The small camera on a manipulator's wrist looks through a flat glass, 28 mm in diameter and 4 mm thick. Something has to hold that glass in and come off by hand when the glass is scratched. That is your part; 20 a year.

Take the glass's outer face as zero, positive into the housing. The housing's front end is also at 0. It has an external M36 x 1 thread from 0 to 8 mm, then an undercut, and a 40 mm shoulder at 11 mm. An O-ring lies round the glass. A rubber gasket under it, 1 mm thick when free, must end up at 0.8 mm, which is its height when the glass is level with the housing's end.

Leave at least 22 mm of clear view. Sea pressure, up to 22.5 bar, pushes the glass inward onto the housing. Nothing may stand out past the 40 mm housing.

Depth presses the glass home, so this ring only has to squeeze the gasket and keep the glass in at the surface. A turned 6061-T6 ring, anodised, is enough.

Its 3 mm lip covers 2 mm of the glass's edge and leaves a 24 mm view. The lip stops on the housing's front end, level with the glass. That fixes the gasket at 0.8 mm however hard the ring is turned.

For this to work the skirt must not touch first. It ends 10.8 mm behind the lip's inner face, 0.2 mm short of the shoulder. A relief of 36.4 mm diameter, 3 mm long, lets the threading tool run out before the lip. About 5 mm of M36 x 1 thread remains engaged.

The outside is 40 mm, flush with the housing, which leaves 2 mm of wall over the thread. Both front edges have 1 mm chamfers.

A smooth outside would give wet fingers no hold, and the ring couldn't be counted on to come off by hand. So twelve grooves are milled along its outside, 2 mm wide and 0.5 mm deep. They stay within the 40 mm and leave 1.5 mm of wall over the thread and 1.3 mm at the relief. The thread gets grease and no thread locker, which a hand would not break.

The part in CadQuery (millimetres):

```python
"""Wrist camera bezel. z = 0 is its front face and the housing lies toward -z; the glass's outer face is at z = -3.
The thread is greased and gets no thread locker."""

import cadquery as cq

SPY = (40, 115, 36, 1, 28, 4, 24, 100)  # the wrist camera: outside, length, thread, pitch, glass, its thickness, cavity, its floor
BEZEL_LIP = 3
BEZEL_LEN = 14
GRIP = (12, 2, 0.5)  # grooves along the outside, for wet fingers: count, width, depth


def section(*points):
    """Half a turned section from (diameter, z)."""
    return cq.Workplane("XZ").polyline([(d / 2, z) for d, z in points]).close()


def groove(d, z0, z1, depth):
    """Section points of a groove in diameter d; a negative depth goes into a bore's wall."""
    return [(d, z0), (d - 2 * depth, z0), (d - 2 * depth, z1), (d, z1)]


outside, _, thread, _, glass = SPY[:5]
ring = (
    section((glass - 4, 0), (outside, 0), (outside, 0.2 - BEZEL_LEN), (thread, 0.2 - BEZEL_LEN),
            *groove(thread, -BEZEL_LIP - 3, -BEZEL_LIP, -0.2)[:3], (glass - 4, -BEZEL_LIP))
    .revolve(360, (0, 0, 0), (0, 1, 0))
    .faces(">Z").edges().chamfer(1)
)

count, width, depth = GRIP
grip = cq.Workplane("XY").polarArray(outside / 2, 0, 360, count).box(2 * depth, width, 2 * BEZEL_LEN)

result = ring.cut(grip)
```
